Three of these run side by side through a toy robot's hips, and both legs, or their guide links, swing on them. Counted from the robot's middle to each side, the pin passes a motor plate with a Ø2.6 hole and its outer face at 7.0 mm, then a leg bar at 14.8 mm or a link at 16.2 mm, also with Ø2.6 holes, and the leg's outer face at 20.5 mm; beyond it a plate 0.5 mm thick, which ties the ends of the three pins together and has a Ø1.6 hole for each, must be held for good, leaving the leg 0.15 mm of play. A hand pushing a foot forward or back with 20 N, 54.5 mm below the pin, is held by the crank 14 mm above it, and so loads the pin with 20 × 68.5/14 = 98 N at the leg bar. 48,000 a year.

The pin is a beam that overhangs the motor plate by 14.8 − 7.0 = 7.8 mm. Alone, a Ø2.5 pin would see 98 × 7.8/1.53 = 500 MPa at 98 N, and cold-worked C10C yields at some 300 to 400 MPa. But the end plate, 20.9 − 7.0 = 13.9 mm out from the motor plate, ties the middle pin to the other two, which must bend with it. Taken as three like beams held fast at the motor plate, those two hold it back with 98 × 7.8² × (3 × 13.9 − 7.8)/(3 × 13.9³) = 25 N. That leaves (98 × 7.8 − 25 × 13.9)/1.53 = 270 MPa, which the pin should bear. For this the riveting must swell the tenons tight into their Ø1.6 holes, since with play there the other two pins help too late; a riveted end from the first batch, cut open, will show it. At Ø1.5 it would be 1,260 MPa and the pin would bend. Ø2.5 also leaves 0.1 mm of running play in the Ø2.6 holes. The model draws the riveted tenons so, swollen from Ø1.5 to Ø1.6 in the end plates.

The end plates need a stop, so each end steps down to a Ø1.5 tenon. The shoulders stand at ±20.65 mm, 0.15 mm outside the leg. Their distance, 41.3 mm, sets the play without any adjustment.

The tenons also lead the pieces on during assembly. They are spin-riveted to Ø2.3 heads: a straight squeeze on so long a pin could shorten it and take up the play. At 48,000 a year it is headed from wire, with both tenons extruded, then zinc plated.

The part in CadQuery (millimetres):

```python
"""Cross pin. Carries both legs, or a link of each. Its tenons lead the pieces on, and are spin-riveted, so that it keeps its length."""

import cadquery as cq

PIVOT = 1.6                         # the end plates' holes, which the tenons fill once riveted
PIN = 2.5
END_PLAY = 0.15
PLATE_T = 0.5
PEEN_D, PEEN_H = 2.3, 0.35          # a peened end of Ø1.5 wire
LEG_OUT = 20.5
KEEPER_X = LEG_OUT + END_PLAY

pin = cq.Workplane("XY").cylinder(2 * KEEPER_X, PIN / 2).edges("%CIRCLE").fillet(0.3)
tenons = cq.Workplane("XY").cylinder(2 * (KEEPER_X + PLATE_T), PIVOT / 2)
head = (
    cq.Workplane("XY", origin=(0, 0, KEEPER_X + PLATE_T))
    .circle(PEEN_D / 2)
    .extrude(PEEN_H)
    .faces(">Z")
    .edges()
    .fillet(0.25)
)

result = pin.union(tenons).union(head).union(head.mirror("XY"))
```
